Chest and shoulder wheels have a built-in spring, so their hubs must not turn. This post holds one hub to its plate. Seven go into a product: 350 a year.

- Plate: 6 mm thick on the chest and 5 at the shoulders, bored out 10.6 mm wide from behind to 4.05 mm below the seat's face; the post goes in from behind for good, and nothing may stand out there.
- Between plate and hub a bearing disc turns on the post: bore 7.9 mm, from 1.1 below the seat's face to 0.1 above it. Its recess in the plate is 1.4 mm deep.
- The hub starts 0.4 mm above the face. It is 5.2 mm in radius at least and 9.3 mm high at least, and its top must stay closed. Its socket can be shaped to suit the post.
- Torque 25 N mm, or 33 with the stiffest wheel.
- The wheel is pressed on and pulled off by hand when its resistance is changed, and must hold in use.

Torque and retention want different things, stiffness and spring, so I separate them. A blade 2.4 x 7 mm takes the torque at about 2.5 MPa, or 3.3 with the stiffest wheel. Beside it stand two legs, 4.6 mm wide and 1.1 thick at the root, with barbs that catch 7 mm up. Each leg bends 0.35 mm to pass the socket, a strain of 1.2% for a moment. The barbs slope on both sides, so a firm pull frees the hub. The blade is longer than the legs are wide apart, so the hub goes on only where the barbs catch.

The post ends 8.15 mm above the hub's foot, leaving room for a closed top. Below are a 7.5 mm journal for the disc, a 7.6 mm hexagonal foot that cannot turn in the plate, and a 10 mm countersunk head, trimmed to the foot's flats. The head ends 3.8 mm below the seat's face, so it lies 2.2 mm inside the chest plate's back and 1.2 mm inside a shoulder plate's. It holds the post when a wheel is pulled off; when one is pressed on, only glue does, so the foot is glued in.

Printed in PLA on a flat of the foot, with support under the blade and the legs, the legs bend along their layers.

CAD program (build123d, mm):

```python
"""Stout post. For the closed hubs. Its blade bears 0.1 N m at 10 MPa; its ramped barbs go on with 8 N and come off with about 15 N."""

from build123d import *

KEY_PLAY = 0.15  # keyed, glued and staked fits, a side
LIFT = 0.4  # gap under every wheel
LEAD = 0.4  # lead-in chamfers
SEAT = 3.8  # from the seat's face to the back of the post's head
STOUT = ((2.4, 7), (1.1, 0.8, 4.6), 7, 0.3)  # in the closed hubs
LEG_GAP, LEG_BARB, BARB_HIGH, ROOT_EASE = 0.6, 0.35, 1.15, 0.3
COLLAR_POST = 7.5  # the bearing disc's journal
FOOT, FLANGE = 7.6, 10  # hexagon across flats, and the 90 degree head behind it
FLANGE_HIGH = (FLANGE - FOOT) / 2
GUIDE_FLOOR = 1.2
GUIDE_GAP = 0.3
GUIDE_Z = LIFT - GUIDE_GAP - GUIDE_FLOOR
RECESS = GUIDE_GAP - GUIDE_Z
UP = (Align.CENTER, Align.CENTER, Align.MIN)
DOWN = (Align.CENTER, Align.CENTER, Align.MAX)


def hexagon(flats):
    with BuildSketch() as section:
        RegularPolygon(flats / 2, 6, major_radius=False)
    return section.sketch


kind = STOUT

(thick, long), (root, tip, wide), catch, rise = kind
side, top = thick / 2 + LEG_GAP + root, catch + BARB_HIGH
barb = side + KEY_PLAY + LEG_BARB
with BuildPart() as post:
    with Locations((0, 0, LIFT)):
        Box(thick, long, top if rise else catch - KEY_PLAY, align=UP)
    chamfer(post.edges().group_by(Axis.Z)[-1], LEAD)
    with BuildSketch(Plane.XZ):
        with Locations((0, LIFT)):
            Polygon((side - root, 0), (side + ROOT_EASE, 0), (side, ROOT_EASE), (side, catch), (barb, catch + rise), (barb, catch + LEAD),
                    (side - 0.1, top), (side - tip, top), (side - tip, catch), align=None)
        mirror(about=Plane.YZ)
    extrude(amount=wide / 2, both=True)
    Cylinder(COLLAR_POST / 2, LIFT + top, align=UP, mode=Mode.INTERSECT)
    with Locations((0, 0, LIFT)):
        Cylinder(COLLAR_POST / 2, LIFT + RECESS, align=DOWN)
    with BuildSketch(Plane.XZ):
        with Locations((0, LIFT)), GridLocations(thick + LEG_GAP, 0, 2, 1):
            Circle(LEG_GAP / 2)
    extrude(amount=FOOT, both=True, mode=Mode.SUBTRACT)
    with Locations((0, 0, -SEAT)):
        Cone(FLANGE / 2, FOOT / 2, FLANGE_HIGH, align=UP)
    Box(2 * FLANGE, FOOT, 4 * top, mode=Mode.INTERSECT)
    with BuildSketch(Plane.XY.offset(-SEAT)):
        add(hexagon(FOOT))
    extrude(amount=SEAT - RECESS)

result = post.part
```
